A billet gripper closes one moving finger against a fixed one. The fixed finger needs a support on the gripper's plate.

- Datum: tool axis and the plate's front face; x along the stroke, y forward, z up, in mm.
- The plate has four 9 mm holes at x −165, z −92, −66, 6 and 32. M8 screws come through from behind and reach 15 past the face.
- The finger lies flat against the support's outer side, at x −180. Its three M8 screws stand at y 40, z −80, −30 and 20, and reach 15 inward.
- The jaw presses outward with 1,020 N at y 115, z −228.
- The guide rail of the moving finger ends at x −60.
- It adds to the load on a robot's wrist, so keep it light.
- 500 a year, near hot billets.

Two flat faces at right angles, both with threads, can come straight from bar. A piece of 60 × 30 mm aluminium flat is sawn to 140 mm, and needs only drilling and tapping, then tumbling and anodising.

The jaw tries to tip the post off the plate with 1,020 × 0.115 = 117 N m. The screws stand 15 mm from the edge that it tips over, so together they pull 7.8 kN, about 2 kN for each M8. That makes 30 mm a sufficient width.

The jaw also twists the post on the plate, with 202 N m about the middle of the screws. The outer two are 124 mm apart, so the worst one sees about 1.5 kN across it, which the clamped joint carries by friction.

All threads are 18 mm deep for 15 mm of screw. The two sets of holes end well clear of each other.

The model, in build123d:

```python
"""Finger post. Carries the fixed finger

y counts from the back of the 15 mm plate here, so every y is 15 more than in the brief.
"""

import math
from dataclasses import dataclass
from build123d import *

PITCH = {3: 0.5, 4: 0.7, 5: 0.8, 6: 1, 8: 1.25, 10: 1.5, 12: 1.75, 16: 2, 20: 2.5}
GRIP_T = 15
CYLINDER_AT = (55, -4)
SLIDE_Z = (-100, 40)
FINGER_X = 180
FINGER_SCREWS = [(CYLINDER_AT[0], z) for z in (-80, -30, 20)]
POST_T = 30
POST_SCREWS = (-92, -66, 6, 32)
AXES = {"X": (Vector(1, 0, 0), Vector(0, 1, 0), Vector(0, 0, 1)),
        "Y": (Vector(0, 1, 0), Vector(1, 0, 0), Vector(0, 0, 1)),
        "Z": (Vector(0, 0, 1), Vector(1, 0, 0), Vector(0, 1, 0))}


def way(side):
    return AXES[side[1]][0] * (1 if side[0] == "+" else -1)


def spots(side, level, pairs=((0, 0),)):
    """Points at a level along the side's axis; pairs give the two other coordinates in the order x, y, z."""
    normal, first, second = AXES[side[1]]
    return [normal * level + first * u + second * v for u, v in pairs]


def on(side, point):
    """The plane through a point that looks toward a side."""
    return Plane(point, x_dir=AXES[side[1]][1], z_dir=way(side))


def outline(points):
    """A face inside corners (u, v), or (u, v, radius) where the corner is rounded."""
    with BuildSketch() as sketch:
        with BuildLine():
            Polyline(*[p[:2] for p in points], close=True)
        make_face()
        for u, v, radius in (p for p in points if len(p) == 3):
            fillet(sketch.vertices().sort_by_distance((u, v, 0))[0], radius)
    return sketch.face()


def oblong(u0, u1, v0, v1, radius=0):
    return [(u, v, radius) if radius else (u, v) for u, v in ((u0, v0), (u1, v0), (u1, v1), (u0, v1))]


def turned(profile, side="+Z", centre=(0, 0)):
    """A profile of (radius, height) revolved about a side's axis."""
    with BuildPart() as part:
        revolve(Plane.XZ * outline(profile), Axis.Z)
    return on(side, spots(side, 0, [centre])[0]) * part.part


def prism(points, axis, start, end, taper=0):
    """An outline across an axis, extruded from one level to another; taper narrows it toward the end."""
    plane = {"X": Plane.YZ.offset(start), "Y": Plane.XZ.offset(-start), "Z": Plane.XY.offset(start)}[axis]
    face, along = plane * (outline(points) if isinstance(points, list) else points), AXES[axis][0] * math.copysign(1, end - start)
    with BuildPart() as part:
        extrude(face if face.normal_at().dot(along) > 0 else -face, abs(end - start), taper=taper)
    return part.part


@dataclass
class Holes:
    """Holes from points on a face. kind: drill, flat (for a square bottom), ream or tap; depth: of the full diameter or the thread, or the wall that they pass."""
    what: str
    side: str
    points: list
    d: float
    depth: float
    kind: str = "drill"
    through: bool = False
    fine: float = 0

    @property
    def pitch(self):
        return self.fine or PITCH[self.d]

    @property
    def drill(self):
        return self.d - self.pitch if self.kind == "tap" else self.d - 0.2 if self.kind == "ream" else self.d

    @property
    def drilled(self):
        return self.depth + (0 if self.through or self.kind in ("drill", "flat") else 3 * self.pitch if self.kind == "tap" else 1.5)

    def shape(self):
        r, core = self.d / 2, self.drill / 2
        if self.through or self.kind == "flat":
            return turned(oblong(0, r, -self.depth, 0))
        pilot = [(core, -self.depth), (core, -self.drilled)] if core < r else []
        return turned([(0, 0), (r, 0), (r, -self.depth), *pilot, (0, -self.drilled - core * math.tan(math.radians(20)))])


def cutters(feature):
    shape = feature.shape()
    return [on(feature.side, point) * shape for point in feature.points]


def machine(features):
    """Cuts a list of features from the part that is being built."""
    for feature in features:
        add(cutters(feature), mode=Mode.SUBTRACT)


POST_X = -FINGER_X + POST_T / 2
POST_CUTS = [Holes("plate screws", "-Y", spots("-Y", GRIP_T, [(POST_X, z) for z in POST_SCREWS]), 8, 18, "tap"),
             Holes("finger screws", "-X", spots("-X", -FINGER_X, FINGER_SCREWS), 8, 18, "tap")]

with BuildPart() as part:
    add(prism(oblong(-FINGER_X, -FINGER_X + POST_T, *SLIDE_Z), "Y", GRIP_T, GRIP_T + 60))
    machine(POST_CUTS)

result = part.part
```
